This is the tail of a toy puppy for children from three years, who will lift the dog by it: it must stand a 70 N pull along its root, and arrive unbroken after a parcel's knocks. It stands on a flat of the rump that faces backward and 46 degrees up, and may rise about 30 mm from it. Behind the flat is a 7 mm square hole, set on its corner, through 2.7 mm of wall, and then the rump's open hollow, where a round space 13.6 mm across and 5.3 mm deep is kept clear for the root; the two rump shells part in the dog's middle plane, through the hole, and close from left and right. We need 100,000 a year.

A stiff tail would snap or poke, so this one is moulded in TPE and bends. It rises 27 mm, curls forward 10 mm, and tapers from a foot 16 mm across that covers the hole.

Because the shells close from the sides, the root can be wider than the hole without being forced through it. A 7 mm square stem fills the hole and stops the tail from turning. Behind the wall is a flange 12.4 mm across and 3 mm thick. The stem has 49 mm² less a 13 mm² core, so 70 N gives 70 / 36 = 1.9 MPa. Shear round the stem's edge in the flange is 70 / (28 × 3) = 0.8 MPa.

The core, 15 mm deep and tapered, thins the thick root, which would otherwise cool slowly and sink. The mould parts in the tail's middle plane, and one slide forms the core.

The model, in CadQuery:

```python
"""Tail."""

from math import cos, radians, sin, tan
import cadquery as cq

DRAFT = 0.6  # degrees, on bosses and ribs
SLOPE = tan(radians(DRAFT))


def fair(points):
    """A smooth closed outline through an even number of points, in two halves; unlike rates at their ends keep a loft from twisting."""
    n = len(points) // 2
    rate = lambda p, k: (p[k + 1] - p[k - 1]) * (2 / 3) - (p[k + 2] - p[k - 2]) * (1 / 12)
    return cq.Wire.assembleEdges([
        cq.Edge.makeSpline(p[: n + 1], tangents=[rate(p, 0), rate(p, n) * 1.002], parameters=list(range(n + 1)), scale=False)
        for p in (points, points[n:] + points[:n])
    ])


def polar(r, angle):
    return r * cos(radians(angle)), r * sin(radians(angle))


def section(y, z, r, bend):
    """A round section of the tail, leaning forward by bend."""
    c, s = polar(1, bend)
    plane = cq.Plane(origin=(0, -y, z), xDir=(0, c, s), normal=(0, -s, c))
    return fair([plane.toWorldCoords(polar(r, 15 * k)) for k in range(24)])


TAIL_STEM, TAIL_NECK, TAIL_FLANGE = 7, 2.7, 3

rows = [(0, 0, 8, 0), (0.1, 2, 6.4, 3), (0.6, 6, 5.3, 8), (2, 12, 4.8, 17), (4.6, 18, 4, 27), (7.6, 23, 3.2, 33), (9.2, 25.4, 2.6, 35), (10.1, 26.7, 1.6, 35),
        (10.4, 27.1, 0.7, 35)]  # forward, out, radius, bend

below = cq.Workplane("XY", origin=(0, 0, -1)).box(50, 50, 1, centered=(True, True, False))
stem = (
    cq.Workplane("XY", origin=(0, 0, -TAIL_NECK - 1))
    .transformed(rotate=(0, 0, 45))
    .rect(TAIL_STEM, TAIL_STEM)
    .extrude(TAIL_NECK + 2)
)
flange = cq.Workplane("XY", origin=(0, 0, -TAIL_NECK - TAIL_FLANGE)).circle(12.4 / 2).extrude(TAIL_FLANGE)

tail_core = cq.Solid.makeCone(2.2, 1.3, 15, cq.Vector(0, 0, -TAIL_NECK - TAIL_FLANGE), cq.Vector(0, 0, 1))
post = cq.Solid.makeCone(2.4 / 2, 2.4 / 2 + SLOPE * 4, 4, cq.Vector(-4.2, -0.2, 3.6), cq.Vector(-1, 0, 0))

tail = (
    cq.Workplane(obj=cq.Solid.makeLoft([section(*row) for row in rows]))
    .cut(below)
    .union(stem)
    .union(flange)
    .cut(cq.Workplane(obj=tail_core))
    .cut(cq.Workplane(obj=post))
)

result = tail
```
